This wheel belongs to the second gear of a compact servo and has to turn round a fixed dome that rises through its middle. From the wheel's underside, the dome is 6.8 mm across up to 1.65 mm; a ribbed hub within that diameter goes on to 4.2 mm. A 15-tooth pinion of module 0.3, 20° and +0.3 shift drives it from 9.0 mm away, with teeth from -0.45 to 1.95 mm, for a reduction of 3:1. The wheel must hold the next pinion by its 3.82 mm knurled spigot, which spans 4.2 to 5.9 mm. Another gear wheel sweeps overhead at 6.35 mm. Stall torque is 75 mN m at the wheel, and 12,000 wheels are needed each year.

The teeth are low and the pinion's seat is high, with a dome between, so the wheel becomes a hat. It is turned from heat-treated 42CrMo4 bar, hollowed from the back and then hobbed. Working bar that is already heat-treated avoids distorting the thin wall later.

- The brim has 45 teeth with -0.3 shift, 13.9 mm across the tips. At 1.5 mm wide it stays 0.45 mm inside both ends of the driving teeth.
- The crown is 9 mm outside and 7.4 mm inside. This clears the dome by 0.3 mm and leaves a 0.8 mm wall, which sees only 75 / 78 = 1 MPa in torsion.
- The roof is 1.6 mm thick, with a 3.8 mm bore that grips the spigot 0.02 mm tight. A chamfer at the top guides the spigot in.
- The total height of 5.9 mm leaves 0.45 mm under the wheel above.

The part in CadQuery (millimetres):

```python
"""Second wheel."""

from math import acos, cos, pi, radians, sin, tan
import cadquery as cq

lead_in = 0.3
stage_2 = (0.3, 15, 45, 0.3)
pressure_angle, backlash = 20, 0.01  # off each gear's teeth: 0.02 a mesh
face_1, face_2, face_3, face_4 = 1, 1.5, 2, 3.5
spigot_2 = 3.8
proud = 0.1
wheel_gap = 0.45
pinion_1_l = face_2 + 2 * wheel_gap
pinion_2_l = wheel_gap + face_3 + proud
pinion_3_l = face_4 + 2 * wheel_gap
hat_d, hat_bore, hat_roof = 9, 7.4, 1.6
edge = 0.15
deck_bush_l = 1.7
motor_face = 20.7
gear_1_z = motor_face + deck_bush_l
wheel_1_z = gear_1_z + proud
wheel_2_z = wheel_1_z + face_1 + wheel_gap
gear_3_z = wheel_1_z + face_1 + pinion_1_l
wheel_3_z = gear_3_z + pinion_3_l
gears_top = wheel_3_z + face_3 + proud
hat_h = gears_top - pinion_2_l - wheel_2_z


def polar(r, angle):
    return r * cos(angle), r * sin(angle)


def tip_d(module, teeth, shift):
    return module * (teeth + 2 + 2 * shift)


def wheel_of(stage):
    return stage[0], stage[2], -stage[3]


def involute_gear(module, teeth, shift):
    """The outline of a spur gear, with a tooth on +x."""
    angle, pitch_r = radians(pressure_angle), module * teeth / 2
    base_r, tip_r, root_r = pitch_r * cos(angle), tip_d(module, teeth, shift) / 2, pitch_r - module * (1.25 - shift)
    thick = module * (pi / 2 + 2 * shift * tan(angle)) - backlash

    def half(r):
        roll = acos(min(base_r / r, 1))
        return thick / (2 * pitch_r) + tan(angle) - angle - tan(roll) + roll

    start_r, step = max(base_r, root_r + 0.25 * module), 2 * pi / teeth
    flank = [start_r + (tip_r - start_r) * f for f in (0, 0.12, 0.35, 0.65, 1)]
    outline = cq.Workplane("XY").moveTo(*polar(start_r, -half(start_r)))
    for k in range(teeth):
        mid = k * step
        outline = (
            outline
            .spline([polar(r, mid - half(r)) for r in flank[1:]], includeCurrent=True)
            .threePointArc(polar(tip_r, mid), polar(tip_r, mid + half(tip_r)))
            .spline([polar(r, mid + half(r)) for r in flank[-2::-1]], includeCurrent=True)
            .threePointArc(polar(root_r, mid + step / 2), polar(start_r, mid + step - half(start_r)))
        )
    return outline.close()


hat = cq.Workplane("XY").circle(hat_d / 2).extrude(hat_h).faces(">Z").chamfer(lead_in)

wheel = (
    involute_gear(*wheel_of(stage_2))
    .extrude(face_2)
    .union(hat)
    .cut(cq.Workplane("XY").circle(hat_bore / 2).extrude(hat_h - hat_roof))
    .cut(cq.Workplane("XY").circle(spigot_2 / 2).extrude(hat_h))
    .faces(">Z")
    .edges(cq.selectors.RadiusNthSelector(0))
    .chamfer(edge)
)

result = wheel
```
